- Holds one small pneumatic gripper so that it can float up and down in a row of seven.
- Datum: centre of the mount; x across the row, y along it, mm.
- Above: two guide rods of 6 diameter at x ±14, which must stay square and tight, each with a collar of 13 diameter resting on the mount.
- Also above, in the centre: a spring of 8.5 outside diameter round a 6 mm guide pin.
- Below: the gripper's flat top, with M3 threads 8 deep at (-4, -9.5) and (4, 9.5).
- A glued hose saddle needs a flat of 10 x 10 on one y side, centred at x 17.
- Neighbours stand at 44.5 pitch along y; leave 10 free between mounts.
- The gripper and its load pull with up to 10 N in any direction.
- Seven per robot, 5,600 a year.

The rods decide the height. They are held by press fit alone, so I give them 10 mm of bore, more than one and a half diameters, reamed 0.03 mm under size. The same height gives the hose saddle its 10 mm flat.

In plan the block is 44 x 28 mm. That holds the saddle, which ends at x 22, and leaves 16.5 mm to the next mount.

The centre bore is reamed like the other two, so one tool does all three, and it grips the spring's guide pin. A 9 mm pocket, 3 mm deep, keeps the spring's end from wandering and leaves 7 mm of grip below it for the pin.

The gripper's two M3 screws go in from above. Their heads are sunk 4 mm, with 6 mm of metal beneath, and lie clear of the collars and the spring.

It is milled from 6061 flat bar, tumbled and anodised, with the fits masked.

The model, in OpenSCAD:

```openscad
// Gripper mount. The origin is the centre of its underside, where the gripper sits; Z points up.

$fn = 96;

LEAD_IN = 0.5;
PRESS = 0.03;
CLEAR = 3.4;  // M3
HEAD = 5.5;   // M3
RODS = [[-14, 0], [14, 0]];
ROD = 6;
MOUNT = [44, 28, 10];
GRIPPER_SCREWS = [[-4, -9.5], [4, 9.5]];
SPRING = 8.5;
SPRING_POCKET = 3;

eps = 0.01;
through = MOUNT[2] + eps;

// The cutters sink down from z = 0.
module hole(diameter, depth) {
    translate([0, 0, -depth])
        cylinder(d = diameter, h = depth + eps);
}

module counterbored(sunk, depth) {
    hole(HEAD + 0.5, sunk);
    hole(CLEAR, depth);
}

// A fitting bore with its lead-in.
module seat(diameter, depth) {
    hole(diameter, depth);
    translate([0, 0, -LEAD_IN])
        cylinder(d1 = diameter, d2 = diameter + 2 * (LEAD_IN + eps), h = LEAD_IN + eps);
}

difference() {
    translate([-MOUNT[0] / 2, -MOUNT[1] / 2, 0])
        cube(MOUNT);

    translate([0, 0, MOUNT[2]]) {
        for (p = [each RODS, [0, 0]])
            translate(p) seat(ROD - PRESS, through);
        hole(SPRING + 0.5, SPRING_POCKET);
        for (p = GRIPPER_SCREWS)
            translate(p) counterbored(4, through);
    }
}
```
